Twelve equal stacks, each 40 mm long, close into the ring-shaped stator core of a servo motor, and each carries one coil that is wound before the ring is closed. Design the sheet they are stacked from. The ring is shrunk into an aluminium bore of 54 mm and must stay tight as both warm up; inside it turns a rotor of 33.3 mm. Each tooth passes 0.26 mWb at 250 Hz, and twice that frequency at top speed. Between radius 18 and 24 mm, 48 turns of 0.55 mm wire must fit on each side of the tooth, in film 0.125 thick. An end cap locates by a 1.5 mm peg, 25.3 mm from the axis on the tooth's centreline. The year's output takes 19.2 million sheets.

Alternating flux at 250 Hz calls for thin electrical steel: 0.5 mm M400-50A, eighty sheets to a stack. At millions a year it is stamped: the peg hole is punched first and pilots the strip, and the whole outline is blanked at one stroke.

The tooth is 4.6 mm wide, which gives 0.26e-3 / (0.0046 x 0.04) = 1.4 T. Half the flux turns into the yoke, which is 2.2 mm thick at the joint: 1.5 T. That leaves about 20 mm2 beside the tooth, or 16 inside the film, against 14.5 for 48 turns in square packing.

The outside is 54.09 mm, so the frame grips it with 0.09 of interference. The bore is 34 mm and leaves 0.35 to the rotor. Shoes at the tooth's tip close the slot to 2 mm.

A round tongue of 1 mm on one side and a groove on the other, 0.05 larger in radius, line each segment up with the next. The 1.6 mm peg hole lies on the centreline, where the flux parts to both sides and misses it least. Between the hole and the slot's corner each half has only 1.93 mm, the narrowest place on its way: 0.13e-3 / (0.00193 x 0.04) = 1.7 T. That is close to saturation, but over so short a way it costs little.

The part in FreeCAD (millimetres):

```python
"""Stator lamination. One sheet of a T-shaped segment: a tooth with its share of the yoke, a tongue on one side and a groove on the other."""

import math
import FreeCAD as App
import Part
from FreeCAD import Vector

BORE_D = 54  # the frame's bore, in which the stator sits
TEETH = 12
SHEET_T = 0.5
HALF_SECTOR = 180 / TEETH
STATOR_D, STATOR_BORE = BORE_D + 0.09, 34  # the frame is shrunk on at 200 C, and is still 0.04 tight at full heat
TOOTH_W, SHOE_Y, YOKE_Y, SLOT_GAP, SLOT_R = 4.6, 18, 24, 2, 0.25
JOINT_R, TONGUE_D, TONGUE_PLAY = 25.95, 1, 0.05  # each tooth is a segment, wound by itself; tongue and groove line it up with the next
PEG_Y = 25.3
PEG_HOLE_D = 1.6
Z = Vector(0, 0, 1)


def tan(degrees):
    return math.tan(math.radians(degrees))


def polar(r, degrees):
    return Vector(r * math.cos(math.radians(degrees)), r * math.sin(math.radians(degrees)), 0)


def disc(radius, centre):
    # the seam faces -x, where it stays clear of the tongue's and the groove's walls
    return Part.makeCylinder(radius, SHEET_T, centre).rotated(centre, Z, 180)


def stator_slot():
    """One slot, between the tooth on the y axis and the next one clockwise."""
    half, turn = TOOTH_W / 2, HALF_SECTOR
    across = math.cos(math.radians(turn))
    mouth = [Vector(y * tan(turn) - SLOT_GAP / 2 / across, y, 0) for y in (STATOR_BORE / 2 - 2, SHOE_Y)]
    side = [*mouth, Vector(half, SHOE_Y, 0), Vector(half, YOKE_Y, 0)]
    other = [App.Rotation(Z, -2 * turn).multVec(Vector(-p.x, p.y, 0)) for p in side[::-1]]
    outline = Part.makePolygon([*side, Vector(YOKE_Y * tan(turn), YOKE_Y, 0), *other, side[0]])
    body = Part.Face(outline).extrude(Vector(0, 0, SHEET_T))
    corners = [
        e for e in body.Edges
        if abs(e.CenterOfMass.z - SHEET_T / 2) < 1e-6
        and math.hypot(e.CenterOfMass.x, e.CenterOfMass.y) > STATOR_BORE / 2
    ]
    return body.makeFillet(SLOT_R, corners)


slot, right, left = stator_slot(), 90 - HALF_SECTOR, 90 + HALF_SECTOR

lamination = Part.makeCylinder(STATOR_D / 2, SHEET_T, Vector(0, 0, 0), Z, 2 * HALF_SECTOR)
lamination = lamination.rotated(Vector(0, 0, 0), Z, right)
lamination = lamination.cut(Part.makeCylinder(STATOR_BORE / 2, SHEET_T))
for angle in (0, 2 * HALF_SECTOR):
    lamination = lamination.cut(slot.rotated(Vector(0, 0, 0), Z, angle))
lamination = lamination.fuse(disc(TONGUE_D / 2, polar(JOINT_R, right))).removeSplitter()
lamination = lamination.cut(disc(TONGUE_D / 2 + TONGUE_PLAY, polar(JOINT_R, left)))
lamination = lamination.cut(disc(PEG_HOLE_D / 2, Vector(0, PEG_Y, 0)))

result = lamination.removeSplitter()
Part.show(result)
```
